A 10 kW solar inverter smooths its currents with six identical chokes. Design the magnetic core for them; at six per unit, that is 180,000 a year.

- Give about 1.3 mH at low current with 90 turns, each of two 1.8 mm enamelled wires.
- Carry 16 A at 50 Hz, with ripple at 16 to 20 kHz, without saturating at the crest.
- The winding adds up to 5 mm outside the core and 6 mm on each face. A 26 mm hole must remain in the middle.
- Three wound chokes stand side by side in a potted metal can. Each has a space 86 across and 38.4 thick, and resin must flow round it.
- The wire is wound tightly over the core, and its enamel must not be damaged.

A closed ring keeps the field inside, which matters with three chokes standing close together in a metal can. I press it from iron-silicon powder of permeability 60, whose spread-out gaps let it carry a large current without a cut gap.

The ring is 72 x 42 x 26 over its epoxy coat, which is 0.3 thick; outside these sizes, the coat would make the wound choke too thick for its space. The section inside the coat is 14.4 × 25.4 = 366 mm² and the mean path π × 57 = 179 mm. Ninety turns give 4π × 10⁻⁷ × 60 × 90² × 366 × 10⁻⁶/0.179 = 1.25 mH, 4% under the 1.3 mH.

At the crest of 16 A, 22.6 A, the field would be 0.00125 × 22.6/(90 × 366 × 10⁻⁶) = 0.86 T if the inductance held; it sags with current, so the true field is lower. Ferrite would saturate at about half of that; this powder does so only near 1.6 T, which leaves room for the ripple.

Between the 42 bore and the 26 hole there is 854 mm² for 180 wires, which need 180 × 1.8² = 583. Wound, the choke is 82 across and 38 thick, which leaves 2 mm on each side of its rim for the resin.

The edges have 1.5 radii and the ring is epoxy-coated, to protect the enamel.

CAD program (CadQuery, mm):

```python
"""Choke core."""

import cadquery as cq

CHOKE_CORE = (72, 42, 26)


def ring(outside, bore, height, r=1.5):
    """A toroid about z with its middle at the origin."""
    return (
        cq.Workplane("XY")
        .circle(outside / 2)
        .circle(bore / 2)
        .extrude(height / 2, both=True)
        .faces("|Z")
        .edges()
        .fillet(r)
    )


result = ring(*CHOKE_CORE)
```
